A toothed belt, HTD 3M and 6 mm wide, drives the input shaft of a robot's forearm joint at up to 2,260 rpm and 1.3 N m. Its driven pulley needs 48 teeth; the small pulley has rims that guide the belt.

The shaft is 24 mm in diameter. A pair of slit cone rings, 24 x 28 x 6.3 mm, is to grip between shaft and pulley. They are squeezed along the axis by a cap with four M3 clearance holes on a 35 mm circle, at 1 kN a screw, and no part of that force may reach the shaft's bearings. The air is dry and indoor. Plan for 1,500 a year.

The cone rings need something to be squeezed against. A floor 1.5 mm thick, left at one end of the 28 mm bore, does this. The four M3 threads are in the pulley itself, so the 4 kN closes through cap, rings and floor and never reaches a bearing. The floor's shear is 4,000 / (π x 28 x 1.5) = 30 MPa, which 6061-T6 bears easily.

The pulley is 45.1 mm across its teeth and 9 mm wide, 3 mm more than the belt. It has no rims, as the small pulley guides. The rings end 1.2 mm below its face. The cap's foot reaches in to them, while its rim stays 1 mm clear of the pulley.

On their 35 mm circle the threads keep 2 mm from the bore and about 2.2 mm from the roots of the teeth. They go right through, for the full length of thread. The body is turned and its teeth are milled.

The model, in CadQuery:

```python
"""J4 pulley."""

from math import pi
import cadquery as cq

PULLEY_BORE = 24


class HTD_3M:
    pitch, large, cord, groove, sunk, wheel = 3, 48, 0.38, 2.05, 0.3, 9


CONE_RINGS, CONE_FLOOR, CLAMP_HUB = (PULLEY_BORE, 28, 6.3), 1.5, 9


def pulley_d(belt, teeth):
    return teeth * belt.pitch / pi - 2 * belt.cord


def turned(profile):
    """Revolves (radius, z) corners about the plane's normal."""
    return cq.Workplane("XZ").polyline(profile).close().revolve(360, (0, 0, 0), (0, 1, 0))


SHAFT_LEAD = 0.3


def toothed(belt, teeth):
    r = pulley_d(belt, teeth) / 2
    return (
        cq.Sketch()
        .circle(r)
        .parray(r - belt.sunk, 0, 360, teeth)
        .circle(belt.groove / 2, mode="s")
        .reset()
        .vertices()
        .fillet(belt.sunk)
    )


def clamp_bore():
    seat = CONE_RINGS[1] / 2
    return [
        (seat + SHAFT_LEAD, CLAMP_HUB),
        (seat, CLAMP_HUB - SHAFT_LEAD),
        (seat, CONE_FLOOR),
        (PULLEY_BORE / 2, CONE_FLOOR),
        (PULLEY_BORE / 2, 0),
    ]


belt = HTD_3M

pulley = (
    cq.Workplane("XY")
    .placeSketch(toothed(belt, belt.large))
    .extrude(belt.wheel)
    .cut(turned([(0, 0), (0, belt.wheel)] + clamp_bore()))
)

# clamp screws
pulley = (
    pulley.faces(">Z")
    .workplane(origin=(0, 0, CLAMP_HUB))
    .polarArray(35 / 2, 45, 360, 4)
    .hole(3)
)

result = pulley
```
